Inside a robot's wrist, this ring joins the last gear to the housing behind it and to a bearing housing in front. All levels are mm forward of the wrist centre, on the tool axis.

Behind: the wrist body has a 56 bore and a front face at 45, with twelve M2.5 threads on a 64 circle in four groups of three, 17 degrees apart. The gear's toothed ring, 50 across, lies from 26.5 to 32.5; its rear half is already held by another part. Six M3 screws, evenly spaced on a 44 circle with two of them midway between groups, pull it and that part together through yours. A gear cup 35.6 across turns inside.

In front: the bearing housing seats at 51, with a 51 spigot 2 long. Twelve long screws pass through to the wrist, and four short ones, midway between the groups, end in your part.

Peak torque is 16.5 N m. Grease must stay in. The outside shows and is 70 across. Order: 300 a year.

Every face that matters is round and on one axis, so the ring is turned, and the second chucking is clocked true to the first. Aluminium 6061-T6 keeps the end of the arm light; the visible band is painted.

A 56 mm spigot enters the wrist from 45 back to 29.5. Its end grips the front 3 mm of the toothed ring, which leaves the rear half to the part behind. From 32.5 to 43 the bore narrows to 36.8 mm, clear of the turning cup, and gives the six M3 screws 10.5 mm of metal to clamp.

Their heads sit in a well 51 mm across and 8 mm deep, which also centres the bearing housing's spigot. The heads reach up to 46, the spigot down to 49, so they don't touch.

The outer band is 6 mm thick, with twelve clearance holes and four M2.5 threads. O-ring rebates at the toothed ring and at the bearing housing hold the grease at those joints. The six M3 holes lead from the greased well past the inner O-ring, so these screws must be set with sealant under their heads.

The model, in build123d:

```python
"""Gear ring."""

import math
from collections import namedtuple
from build123d import *

LEAD = 0.5  # lead-in chamfer
FIT = 0.04  # play of a pilot, taken off the shaft
PITCH = {2.5: 0.45, 3: 0.5, 4: 0.7, 5: 0.8, 8: 1.25, 10: 1.5, 12: 1.75}
CLEAR = {2.5: 2.9, 3: 3.4, 4: 4.5, 5: 5.5}
POINT, MARK_POINT = math.tan(math.radians(20)), math.tan(math.radians(31))  # of a 140 and of a 118 degree drill, per mm of radius
ORing = namedtuple("ORing", "bore cord depth width")  # and its groove, from the bore outward
CUP_RING = ORing(37.5, 0.8, 0.6, 1.1)
WELL_RING = ORing(51, 1, 0.75, 1.4)
CUP_OD = 50
CUP_W = 6
CUP_PCD = 44
BELT_PITCH = 5
BELT_LAND = 0.57
GROOVE_R, GROOVE_DEPTH, GROOVE_FLARE, GROOVE_TIP = 1.6, 2.16, 6, 0.5  # its pulley's tooth space: root radius, depth, lean of a flank, tip radius
NOSE_R = 35
NOSE_SEAMS = (45, 51, 58.5)
NOSE_PCD, NOSE_GROUP = 64, 17
NOSE_PILOT, NOSE_PILOT_X, NOSE_WELL, NOSE_WELL_X = 56, 29.5, 51, 43
J6_SPLINE_X = 26.5


def under(z, at=(0, 0)):
    return Plane((*at, z), x_dir=(1, 0, 0), z_dir=(0, 0, -1))


def polar(r, angle, at=(0, 0)):
    return at[0] + r * math.cos(math.radians(angle)), at[1] + r * math.sin(math.radians(angle))


def ring(pcd, count, start=0):
    return [polar(pcd / 2, start + 360 * k / count) for k in range(count)]


def tangents(circles, inset=0):
    """The straight runs of a band that is laid anticlockwise round the circles."""
    rounds = [(Vector(x, y), r - inset) for x, y, r in circles]
    runs = []
    for (a, ra), (b, rb) in zip(rounds, rounds[1:] + rounds[:1]):
        turn = math.atan2((b - a).Y, (b - a).X) - math.acos((ra - rb) / (b - a).length)
        out = Vector(math.cos(turn), math.sin(turn))
        runs.append((a + out * ra, b + out * rb))
    return runs


def outline(shape, inset=0):
    """The face inside that band; a shape may also be a function of the inset."""
    if callable(shape):
        return shape(inset)
    runs, edges = tangents(shape, inset), []
    for (p, q), (s, _) in zip(runs, runs[1:] + runs[:1]):
        edges += [Edge.make_line(p, q), Edge.make_tangent_arc(q, q - p, s)]
    return Face(Wire(edges))


def broken(profile):
    """A turned profile of (r, z) or (r, z, chamfer), with its chamfers drawn."""
    points = []
    for a, p, b in zip(profile[-1:] + profile[:-1], profile, profile[1:] + profile[:1]):
        here = Vector(*p[:2])
        cut = [here + (Vector(*n[:2]) - here).normalized() * p[2] for n in (a, b)] if len(p) > 2 and p[2] else [here]
        points += [(v.X, v.Y) for v in cut]
    return points


def turned(profile, on=Plane.XY):
    with BuildPart() as body:
        with BuildSketch(Plane(on.origin, x_dir=on.x_dir, z_dir=-on.y_dir)):
            Polygon(*broken(profile), align=None)
        revolve(axis=Axis(on.origin, on.z_dir))
    return body.part


Holes = namedtuple("Holes", "name face spots d depth kind head pitch", defaults=("drill", None, None))


def lead_of(holes):
    return holes.pitch or PITCH[holes.d]


def drilled(holes):
    """Diameter and depth of the drill that opens these holes."""
    if holes.kind == "tap":
        return round(holes.d - lead_of(holes), 2) if holes.d != 8 else 6.8, holes.depth + 2 * lead_of(holes)
    return (holes.d - 0.2, holes.depth + 1) if holes.kind == "ream" else (holes.d, holes.depth)


def hole_shape(holes):
    (core, deep), r = drilled(holes), holes.d / 2
    mouth = [(0, 0), (r, 0)]
    if holes.head:
        head, sunk = holes.head[0] / 2, holes.head[1]
        mouth = [(0, 3), (head, 3), (head, -sunk), (r, -sunk if sunk else r - head)]
    foot = [(r, -holes.depth), (core / 2, -holes.depth)] if deep > holes.depth else []
    return turned([*mouth, *foot, (core / 2, -deep), (0, -deep - (MARK_POINT if holes.kind == "mark" else POINT) * core / 2)])


def hole_tools(*patterns):
    return [holes.face.location * Pos(*spot) * tool for holes in patterns for tool in [hole_shape(holes)] for spot in holes.spots]


def pitch_r(teeth):
    return teeth * BELT_PITCH / (2 * math.pi)


NOSE_LONG = [polar(NOSE_PCD / 2, 45 + 90 * k + step) for k in range(4) for step in (-NOSE_GROUP, 0, NOSE_GROUP)]
NOSE_SHORT = ring(NOSE_PCD, 4)
CUP_ROOM = 37
Round = namedtuple("Round", "profile holes teeth channels", defaults=((), None, ()))  # teeth: count, lower and upper end


def tip_r(teeth):
    return round(pitch_r(teeth) - BELT_LAND, 2)


def tooth_space(teeth):
    """One HTD 5M space on +x: a round root, two flared flanks and the radii of the tips; it is closed outside the pulley."""
    tip = tip_r(teeth)
    root, flank_way, across = Vector(tip - GROOVE_DEPTH + GROOVE_R, 0), Vector(*polar(1, GROOVE_FLARE)), Vector(*polar(1, GROOVE_FLARE + 90))
    beside = root.dot(across) + GROOVE_R + GROOVE_TIP
    corner = across * beside + flank_way * math.sqrt((tip - GROOVE_TIP) ** 2 - beside ** 2)
    outside = corner.normalized() * (tip + GROOVE_R + 0.05)
    return [(root.X, 0, GROOVE_R), (corner.X, -corner.Y, -GROOVE_TIP), (outside.X, -outside.Y, GROOVE_R), (outside.X, outside.Y, GROOVE_R), (corner.X, corner.Y, -GROOVE_TIP)]


def grooves(teeth, low, high):
    """What is cut from a blank to leave a pulley's teeth, the first space on +x."""
    with BuildPart() as cutters:
        with BuildSketch(Plane.XY.offset(low)):
            with PolarLocations(0, teeth):
                add(outline(tooth_space(teeth)))
        extrude(amount=high - low)
    return cutters.part


def channel_shape(channel):
    inner, outer, low, high = channel
    return turned([(inner, low), (outer, low), (outer, high), (inner, high)])


def rebate(o_ring, inner, face, way, gap=0):
    """Corners of an O-ring's room at the edge of a bore, from the bore to a face that looks that way along z."""
    floor, wall = face - way * (o_ring.depth - gap), o_ring.bore / 2 + o_ring.width
    return [(inner, floor), (wall, floor), (wall, face)]


def through(name, top, bottom, spots, m):
    """Clearance holes from the level top to the level bottom."""
    return Holes(name, Plane.XY.offset(top) if top > bottom else under(top), spots, CLEAR[m], abs(top - bottom) + 0.3)


def spigot(d, play=FIT):
    return (d - play) / 2


SPLINE_SPOTS = ring(CUP_PCD, 6, 30)
GEAR_RING_HOLES = Holes("nose cap", Plane.XY.offset(NOSE_SEAMS[1]), NOSE_SHORT, 2.5, NOSE_SEAMS[1] - NOSE_SEAMS[0] + 1, "tap")
GEAR_RING_SCREWS = through("circular spline", NOSE_WELL_X, J6_SPLINE_X + CUP_W, SPLINE_SPOTS, 3)
GEAR_RING = Round([(CUP_OD / 2, NOSE_PILOT_X, 0.3), (spigot(NOSE_PILOT), NOSE_PILOT_X, LEAD), (spigot(NOSE_PILOT), NOSE_SEAMS[0]), (NOSE_R, NOSE_SEAMS[0], 0.3), (NOSE_R, NOSE_SEAMS[1], 0.3),
                   *rebate(WELL_RING, NOSE_WELL / 2, NOSE_SEAMS[1], 1)[::-1], (NOSE_WELL / 2, NOSE_WELL_X), (CUP_ROOM / 2 - 0.1, NOSE_WELL_X, 0.3), *rebate(CUP_RING, CUP_ROOM / 2 - 0.1, J6_SPLINE_X + CUP_W, -1), (CUP_OD / 2, J6_SPLINE_X + CUP_W)],
                  [through("wrist body", NOSE_SEAMS[1], NOSE_SEAMS[0], NOSE_LONG, 2.5), GEAR_RING_SCREWS, GEAR_RING_HOLES])
sizes = GEAR_RING

with BuildPart() as piece:
    add(turned(sizes.profile))
    for channel in sizes.channels:
        add(channel_shape(channel), mode=Mode.SUBTRACT)
    if sizes.teeth:
        add(grooves(*sizes.teeth), mode=Mode.SUBTRACT)
    if sizes.holes:
        add(hole_tools(*sizes.holes), mode=Mode.SUBTRACT)

result = piece.part
```
